The core of a pool robot's scrubbing roller carries soft, split skins that the owner must be able to pull off and replace by hand, with the roller still in the machine. Both edges of each skin have to be held along their whole length. The skins are 52 mm outside and need at least 2.5 mm of thickness everywhere. A hexagonal plug, 37 mm across flats, is pressed 11.5 mm into each end and turns the core; on one flat the plug leaves a gap 12.6 mm wide, open from 14 mm off the axis outward. The plugs' flanges stand 112.1 mm apart. A jam puts 0.9 N m on the core, and standing the wet robot on its nose about 75 N at mid-length. It runs in chlorinated or salt water. Each robot has two, so 40,000 are made a year.

Everything the skins need is the same along the whole length, which suits an extrusion sawn to 112.1 mm. Aluminium 6063-T6 extrudes in thin sections, and anodising protects it from pool water.

The outside is a hexagon of 40 mm across flats, so the skins can't slip round it. Its corners lie at 23.1 mm radius and leave 2.9 mm of skin. Inside, 37 mm across flats takes the plugs and gives a 1.5 mm wall. Strength doesn't set that: 75 N at mid-length bends the tube with only 1 to 2 MPa.

One flat has an undercut groove for the skins' edges. Its mouth is 5.4 mm and its room 8.6 mm wide, so each lip overhangs by 1.6 mm, and it is 2.4 mm deep below the lips. The groove's own wall is 1.5 mm and ends 14.6 mm from the axis, in the gap that the plugs leave. Tumbling takes off the saw burrs that would cut the skins and the owner's fingers.

The model, in CadQuery:

```python
"""Roller tube."""

import math
import cadquery as cq

TUBE_AF, TUBE_WALL = 40, 1.5
GROOVE_MOUTH = 5.4
GROOVE_ROOM = 8.6
GROOVE_HIGH = 2.4
ROLLER_IN, ROLLER_OUT, END_FLANGE = 3.9, 121, 2.5
TUBE_LONG = ROLLER_OUT - ROLLER_IN - 2 * END_FLANGE


def polar(radius, angle):
    return radius * math.cos(math.radians(angle)), radius * math.sin(math.radians(angle))


def tube_section():
    """The outline and the hole of a hexagon with an undercut groove in its upper flat."""
    top, under = TUBE_AF / 2, TUBE_AF / 2 - TUBE_WALL
    groove = [(GROOVE_MOUTH / 2, top), (GROOVE_MOUTH / 2, under), (GROOVE_ROOM / 2, under), (GROOVE_ROOM / 2, under - GROOVE_HIGH)]
    back = [(GROOVE_ROOM / 2 + TUBE_WALL, under), (GROOVE_ROOM / 2 + TUBE_WALL, under - GROOVE_HIGH - TUBE_WALL)]
    return [[polar(2 * flat / math.sqrt(3), 60 * k) for k in range(2, 8)] + half + [(-x, y) for x, y in half[::-1]]
            for flat, half in ((top, groove), (under, back))]


outside, hole = tube_section()
result = (
    cq.Workplane("XY")
    .polyline(outside).close()
    .polyline(hole).close()
    .extrude(TUBE_LONG)
)
```
